We need a side wall for the electronics bay of a small teaching robot. It stands on the deck and holds up the top plate, which may carry 40 N, all of it over this wall in the worst case. Take z from the deck's top, x rearward, and y inward from the deck's edge. The deck is flat from x −106.5 to 116.5 and has M3 nuts at x −92 and 102, y 9.5. The top plate's underside is at z 60.7. It spans x −82 to 91, and its M3 screws come down at x −69 and 80, y 9.5. A circuit board begins 25 mm in from the edge. The electronics give off about 8 W, so air should pass, and students should be able to look in from the side. Indoor use, 500 a year.

The wall has to join two horizontal faces and stay out of the board's space. A C-section does both: one upright with a 19 mm flange at foot and top, both turned inward. It is laser-cut from 1.9 mm aluminium 5052-H32, folded and anodised.

The foot runs from x −106 to 116 and the top from −83 to 92, so the ends slant inward above z 28.5 to meet the shorter plate. Foot holes are 4 mm for M3, because their place depends on a fold. The top flange has 4.2 mm holes for clinch nuts, as nobody can hold a nut there once the plate is on.

Three upright slots 8.5 mm wide let air through, and a window 20 mm high gives the view in. About 118 mm of width remains beside them. With 40 N acting 9.5 mm in from the face, bending is 380 / (118 × 1.9² / 6) = 5 MPa, so the openings cost no useful strength.

The model, in build123d:

```python
"""Left wall."""

from math import atan2, cos, degrees, pi, radians, sin, tau
from build123d import *

SHEET = 1.9
PLATE = 2.28
BEND = 2 * SHEET  # outside radius of a bend
CLINCH_HOLE = 4.2
LOOSE_HOLE = 4  # for an M3 whose place depends on a bend
DECK_Z = 94.5
DECK_HALF = 105.5
TOP_Z = 157.5
WALL_H = TOP_Z - PLATE - DECK_Z
WALL_X, WALL_TOP_X, WALL_KNEE, FLANGE = (-106, 116), (-83, 92), 28.5, 19
SHELL_SCREW_Y, WALL_SCREW_X, TOP_SCREW_X = 96, (-92, 102), (-69, 80)
WALL_SLOT_W, WALL_SLOT_FOOT, WALL_SLOTS = 8.5, 18.5, ((-43, 18), (-25, 28), (-7, 28))
WINDOW_X, WINDOW_Z = (27, 91, 107), (22.5, 42.5)


def polar(r, angle, about=(0, 0)):
    return about[0] + r * cos(radians(angle)), about[1] + r * sin(radians(angle))


def rounded(corners):
    """A face from corners (x, y) or (x, y, radius)."""
    face = Face(Wire.make_polygon([c[:2] for c in corners]))
    for x, y, *radius in corners:
        if radius:
            face = face.fillet_2d(radius[0], [face.vertices().sort_by_distance((x, y, 0))[0]])
    return face if face.normal_at().Z > 0 else -face


def bent(path, t):
    """The section of a sheet that lies t thick to the left of path, bent to an inside radius of t."""
    ways = [atan2(b[1] - a[1], b[0] - a[0]) for a, b in zip(path, path[1:])]
    near, far = [], []
    for (x, y), before, after in zip(path, ways[:1] + ways, ways + ways[-1:]):
        turn = (after - before + pi) % tau - pi
        other = polar(t / cos(turn / 2), degrees(before + turn / 2) + 90, (x, y))
        radii = ((2 * t,), (t,)) if turn > 0 else ((t,), (2 * t,)) if turn < 0 else ((), ())
        near.append((x, y, *radii[0]))
        far.append((*other, *radii[1]))
    return rounded(near + far[::-1])


def wall_cutouts():
    with BuildSketch() as cuts:
        for x, length in WALL_SLOTS:
            with Locations((x, WALL_SLOT_FOOT + length / 2)):
                SlotOverall(length, WALL_SLOT_W, rotation=90)
        add(rounded([(WINDOW_X[0], WINDOW_Z[0], 1), (WINDOW_X[2], WINDOW_Z[0], 1), (WINDOW_X[1], WINDOW_Z[1], 1), (WINDOW_X[0], WINDOW_Z[1], 1)]))
    return cuts.sketch


def wall_outline(foot, shoulder, top):
    """A wall seen from the side, from foot to top; the slants end at shoulder."""
    (x0, x1), (x2, x3) = WALL_X, WALL_TOP_X
    return [(x0, foot), (x1, foot), (x1, WALL_KNEE, 3), (x3, shoulder), (x3, top), (x2, top), (x2, shoulder), (x0, WALL_KNEE, 3)]


inset = DECK_HALF - SHELL_SCREW_Y
with BuildPart() as wall:
    with BuildSketch(Plane.YZ.offset(WALL_X[0])):
        add(bent([(FLANGE, WALL_H), (0, WALL_H), (0, 0), (FLANGE, 0)], SHEET))
    extrude(amount=WALL_X[1] - WALL_X[0])
    with BuildSketch(Plane.XZ):
        add(rounded(wall_outline(0, WALL_H - BEND, WALL_H)))
    extrude(amount=-FLANGE, mode=Mode.INTERSECT)
    extrude(Plane.XZ * wall_cutouts(), amount=SHEET, dir=(0, 1, 0), mode=Mode.SUBTRACT)
    with Locations([(x, inset, SHEET) for x in WALL_SCREW_X]):
        Hole(LOOSE_HOLE / 2, SHEET)
    with Locations([(x, inset, WALL_H) for x in TOP_SCREW_X]):
        Hole(CLINCH_HOLE / 2, SHEET)

result = wall.part
```
